A wheeled pipe-camera reel runs on two plastic wheels that turn on a fixed axle. This part keeps a wheel on its journal.

- The axle's journal is 12 mm across and ends in a flat face, the datum. An M10 x 1.5 stud continues outward from it: thread from 2.5 to 12.8 mm, undercut before that.
- The wheel hub is 34 mm across with a 12.2 mm bore. It ends 0.2 mm short of the datum and must stay free to turn when the part is tight.
- Side load from the hub: 200 N, the reel's whole weight.
- Wet grit, hosing, and hands and trouser legs passing close by.
- A dealer removes it with an ordinary spanner.
- 2,400 a year.

The part has to tighten on the journal's end face, not on the wheel, so its seat is flat and the hub keeps its 0.2 mm of play. The face is 22 mm across. Outside the 12.2 mm hub bore that leaves a ring 4.9 mm wide to hold the wheel.

I turn it from 22 mm hexagon bar in 304, which needs no plating and gives the spanner its flats. A closed end keeps grit off the thread and covers the stud. The stud reaches 12.8 mm in, so I thread to 15.2 mm and make the 8.5 mm hole 17.5 mm deep; the stud can't bottom before the seat closes. That leaves a 2.5 mm roof in a height of 20 mm. The hole must end flat, as drawn: an ordinary 118° drill has a point 2.6 mm long, which would break through the roof. So I drill until the point is 17 mm deep, and finish to 17.5 mm with a flat-bottomed 8.5 mm drill. The outer corners are chamfered so that they don't catch. About 9 mm of full M10 thread is engaged, far more than 200 N needs.

The axle is 304 too, and dry threads of 304 on 304 gall, so a nut put on dry could seize where a dealer has to undo it. Nothing in its shape locks it either, and the turning hub rubs on its face. So I fit it with a medium-strength threadlocker of a grade for stainless, fresh each time: that wets the thread against galling, holds the nut and still yields to a spanner. The drops go inside the nut, because the air trapped in its closed end would push them off the stud.

The model, in OpenSCAD:

```openscad
// Cap nut.

$fn = 96;

eps = 0.01;

// fitted with medium-strength threadlocker for stainless, fresh each time: dry, it would gall on the axle's 304
AXLE_STUD = [10, 1.5];
CAP_NUT_AF = 22;
CAP_NUT_H = 20;
CAP_NUT_BORE = 17.5;
CAP_NUT_THREAD = 15.2;
CAP_NUT_CORE = AXLE_STUD[0] - AXLE_STUD[1];
CAP_NUT = [
    [AXLE_STUD[0] / 2, 0],
    [11, 0],
    [12.8, 1],
    [12.8, CAP_NUT_H - 1.6],
    [10, CAP_NUT_H],
    [0, CAP_NUT_H],
    [0, CAP_NUT_BORE],
    [CAP_NUT_CORE / 2, CAP_NUT_BORE],
    [CAP_NUT_CORE / 2, CAP_NUT_THREAD],
    [AXLE_STUD[0] / 2, CAP_NUT_THREAD]
];

module hexagon(across) {
    circle(r = across / sqrt(3), $fn = 6);
}

intersection() {
    rotate_extrude() polygon(CAP_NUT);
    translate([0, 0, -eps])
        linear_extrude(CAP_NUT_H + 2 * eps) hexagon(CAP_NUT_AF);
}
```
